- Takes the drive from a tiny motor's pinion and passes it to the layshaft it sits on.
- Layshaft seat: splined, 2.025 mm over the splines, 1.8 mm long, with a shoulder at one end. The shoulder is the datum. The seat's own wall is thin, and its bore must keep running play on a pin.
- Motor pinion: 8 teeth, module 0.3, 25 degrees, profile shift +0.3, on an axis 3.75 mm away, from 0.35 before the shoulder to 1.75 past it.
- Reduction wanted: 17 to 8.
- End wall of the gear room: 1.85 past the shoulder.
- Up to 8,100 rpm, lightly greased; 6 mN m when the motor stalls.
- Yearly need: 40,000.

With the pinion and centre distance given, the ratio calls for 17 teeth, and a shift of -0.3 brings the pair onto 3.75 mm centres. What remains is width, bore and material.

I make it 1.6 mm wide. It lies wholly within the pinion's length and ends 0.25 mm short of the wall, with 0.2 mm of the seat showing beyond it. The load is small: 6 mN m at a 2.55 mm pitch radius is 2.4 N, so brass C360 is enough, and it cuts cleanly at this module.

The bore is a plain 2 mm, reamed. The splines bite into the brass with 0.025 mm of interference, so no key is needed and the thin seat is hardly squeezed. The disc is cut from bar and hobbed on its bore. The 0.05 mm of backlash is taken here, which leaves the small pinion its full teeth.

The model, in build123d:

```python
"""Layshaft wheel."""

from math import acos, cos, pi, radians, sin, tan
from build123d import *

MODULE, PINION_TEETH, WHEEL_TEETH, PRESSURE_ANGLE, SHIFT = 0.3, 8, 17, 25, 0.3
TOPPING, BACKLASH = 0.02, 0.05  # the pinions' tips are turned down to a land of 0.08; the backlash comes off the wheels
WHEEL_W, WHEEL_BORE = 1.6, 2


def shift_of(teeth):
    return SHIFT if teeth == PINION_TEETH else -SHIFT


def backlash_of(teeth):
    return 0 if teeth == PINION_TEETH else BACKLASH


def tip_radius(teeth):
    return MODULE * (teeth / 2 + 1 + shift_of(teeth)) - (TOPPING if teeth == PINION_TEETH else 0)


def spur(teeth):
    """Involute teeth; the first tooth points along x."""
    alpha, pitch, tip = radians(PRESSURE_ANGLE), MODULE * teeth / 2, tip_radius(teeth)
    base, root = pitch * cos(alpha), pitch + MODULE * (shift_of(teeth) - 1.25)
    thick = MODULE * (pi / 2 + 2 * shift_of(teeth) * tan(alpha)) - backlash_of(teeth)
    involute = lambda a: tan(a) - a
    half = lambda r: thick / 2 / pitch + involute(alpha) - involute(acos(min(base / r, 1)))
    polar = lambda r, a: (r * cos(a), r * sin(a))
    radii = [base + (tip - base) * (k / 4) ** 1.5 for k in range(5)]
    foot = pi / teeth - MODULE * (pi / 4 - tan(alpha)) / root  # half of the tooth at the root, where the hob's tip has left the gap
    with BuildSketch(mode=Mode.PRIVATE) as gear:
        with BuildLine():
            for k in range(teeth):
                mid, step = 2 * pi * k / teeth, 2 * pi / teeth
                for side in (-1, 1):
                    Line(polar(root, mid + side * foot), polar(base, mid + side * half(base)))
                    Spline(*[polar(r, mid + side * half(r)) for r in radii])
                ThreePointArc(polar(tip, mid - half(tip)), polar(tip, mid), polar(tip, mid + half(tip)))
                ThreePointArc(polar(root, mid + foot), polar(root, mid + step / 2), polar(root, mid + step - foot))
        make_face()
    return gear.sketch


teeth = spur(WHEEL_TEETH)
with BuildPart() as wheel:
    extrude(teeth, WHEEL_W, dir=(0, 0, 1))
    Hole(WHEEL_BORE / 2)

result = wheel.part
```
